A thin steel strip covers the slot of a linear axis. The moving carriage lifts it, lets it pass through, and lays it down behind. This part guides the strip where it enters or leaves the carriage.
- Strip: 68 wide, 0.15 thick, sliding at up to 5 m/s.
- Datum: the end of the carriage's table and the floor of its channel. The channel is 72 wide, and its floor goes on 25 mm beyond the table.
- The strip runs 4 mm above the floor up to 20 mm out. From there it bends down gently, and is 11 mm lower at 89 mm out.
- Fixing: two M4 threads in the floor, 10 mm out and 10 mm either side of the middle.
- Nothing may scratch or catch the strip.
- Dry running, paper dust, 5 to 40 °C.
- 400 a year.

The strip rubs on this part dry and fast, so it is acetal, which slides on steel without grease. It is cut from strip stock, 60 wide and 4 thick, which sets the running height directly.

The first 20 mm are flat. The next 22 mm fall from 4 to 1.5 mm. The strip's own bend has dropped about 2.2 mm by the end of that ramp and the ramp 2.5 mm, so the nose stays just clear and does not dig in. The last 17 mm reach out past the channel floor, under the bend, to catch the strip if it comes in lower.

Two countersunk M4 hold it. Their heads lie 0.5 mm below the running face, so the strip passes over them without touching. The ramp is milled on an angle plate, and the holes follow.

The part in CadQuery (millimetres):

```python
"""Strip deflector."""

import cadquery as cq

THREAD = {4: (0.7, 3.3, 4.5, 7, 8, 3), 5: (0.8, 4.2, 5.5, 8.5, 10, 4), 6: (1, 5, 6.6, 10, 11, 5), 8: (1.25, 6.8, 9, 13, 14, 6), 10: (1.5, 8.5, 11, 16, 18, 8)}
SUNK_HEAD = 2.24  # ISO 10642 head, in thread diameters
DEFLECTOR_W, DEFLECTOR_L, DEFLECTOR_T, DEFLECTOR_FLAT, DEFLECTOR_NOSE, DEFLECTOR_HOLE, DEFLECTOR_SINK = 60, 42, 4, 20, 1.5, (10, 10), 0.5
SIDES = (-1, 1)


def countersunk(size, sink=0.0):
    mouth = SUNK_HEAD * size + 2 * sink
    return THREAD[size][2], mouth, 90


DEFLECTOR_OUTLINE = [(0, 0), (DEFLECTOR_L, 0), (DEFLECTOR_L, DEFLECTOR_NOSE), (DEFLECTOR_FLAT, DEFLECTOR_T), (0, DEFLECTOR_T)]
DEFLECTOR_HOLES = [(s * DEFLECTOR_HOLE[0], DEFLECTOR_HOLE[1]) for s in SIDES]

deflector = (
    cq.Workplane("YZ")
    .polyline(DEFLECTOR_OUTLINE)
    .close()
    .extrude(DEFLECTOR_W / 2, both=True)
    .copyWorkplane(cq.Workplane("XY", origin=(0, 0, DEFLECTOR_T)))
    .pushPoints(DEFLECTOR_HOLES)
    .cskHole(*countersunk(4, DEFLECTOR_SINK))
)

result = deflector
```
